Design the bottom tray of a desk-top robot arm's base, 120 a year, for a dry room. Heights are from the desk and positions from the base's vertical axis, with y to the rear. Four rubber feet, 30 mm wide and 6 high, each with a steel sleeve for its bolt, stand at x ±80, y ±70, and M6 desk bolts come up through them into an anchor plate of 208 x 158 mm with corners of 18, whose underside lies at 9 mm. The base's skin begins at 18 mm, on an outline 228 wide from y -109 to 99 with corners of 40, and needs an 8 mm wide land. M4 screws pass upward at (±50, -95), (±50, 85) and four places on an 84 mm circle at 45°. A circuit board on the axis is serviced from below through a 66 mm opening. The bolts clamp the tray; the arm's tipping load goes through the anchor plate.

The tray carries the skin and is squeezed between feet and anchor plate, so it needs flatness more than strength. I cut a 12 mm thick blank of 6061 by laser, mill it from both sides and anodise it. The pocket leaves a 3 mm floor at the anchor plate's level and an 8 mm rim for the skin.

An 8 mm chamfer round the underside makes the base look lighter and lifts its edge off the desk. Between the chamfer and the pocket's lower corner about 2.1 mm of metal remains.

The screw holes are plain clearance holes, 6.6 mm for M6 and 4.5 mm for M4, because all threads are in the pieces above. The 66 mm service hole goes straight through the floor.

CAD program (FreeCAD, mm):

```python
"""Plinth."""

import math

import FreeCAD as App
import Part
from FreeCAD import Vector

BAND_ROWS = [(18, 114, -109, 99, 40), (22, 118, -113, 102, 43), (29, 120, -115, 104, 45), (37, 120, -115, 104, 45)]
CLEAR = {2: 2.4, 2.5: 2.9, 3: 3.4, 4: 4.5, 5: 5.5, 6: 6.6}  # ISO 273
UP = Vector(0, 0, 1)
FOUR = range(45, 360, 90)
FOOT_H = 6
DESK_BOLTS = [(x, y) for x in (-80, 80) for y in (-70, 70)]
PLINTH_FLOOR, PLINTH_RIM, PLINTH_EDGE = 3, 8, 8
SERVICE_EYE = 66
BALLAST_Z = FOOT_H + PLINTH_FLOOR
PEDESTAL_PCD = 84
BASE_SCREWS = [(x, y) for x in (-50, 50) for y in (-95, 85)]


def rod(d, a, b):
    way = Vector(*b) - Vector(*a)
    return Part.makeCylinder(d / 2, way.Length, Vector(*a), way)


def polar(r, angle):
    return r * math.cos(math.radians(angle)), r * math.sin(math.radians(angle))


def circle_of(d, angles):
    return [polar(d / 2, a) for a in angles]


def rounded(w, h, r, x=0, y=0, z=0):
    dx, dy = w / 2 - r, h / 2 - r
    centres = [(x + dx, y + dy), (x - dx, y + dy), (x - dx, y - dy), (x + dx, y - dy)]
    arcs = [Part.makeCircle(r, Vector(cx, cy, z), UP, 90 * i, 90 * (i + 1)) for i, (cx, cy) in enumerate(centres)]
    edges = []
    for arc, following in zip(arcs, arcs[1:] + arcs[:1]):
        edges += [arc, Part.makeLine(arc.Vertexes[-1].Point, following.Vertexes[0].Point)]
    return Part.Wire(edges)


def bores(*groups):
    """The solids that these holes take out of a piece."""
    return [rod(CLEAR[d], (x, y, 0), (x, y, BALLAST_Z + 1)) for d, points in groups for x, y in points]


def plinth_outline(inset=0, z=0):
    _, half, front, back, corner = BAND_ROWS[0]
    return Part.Face(rounded(2 * (half - inset), back - front - 2 * inset, corner - inset, 0, (front + back) / 2, z))


def pedestal_feet():
    return circle_of(PEDESTAL_PCD, FOUR)


def plinth_holes():
    return [(6, DESK_BOLTS), (4, BASE_SCREWS + pedestal_feet())]


plinth = plinth_outline(z=FOOT_H).extrude(UP * (BAND_ROWS[0][0] - FOOT_H))
plinth = plinth.makeChamfer(PLINTH_EDGE, [e for e in plinth.Edges if abs(e.CenterOfMass.z - FOOT_H) < 0.01])
plinth = plinth.cut(plinth_outline(PLINTH_RIM, BALLAST_Z).extrude(UP * BAND_ROWS[0][0]))
plinth = plinth.cut([rod(SERVICE_EYE, (0, 0, 0), (0, 0, BALLAST_Z + 1))] + bores(*plinth_holes()))

result = plinth
Part.show(result)
```
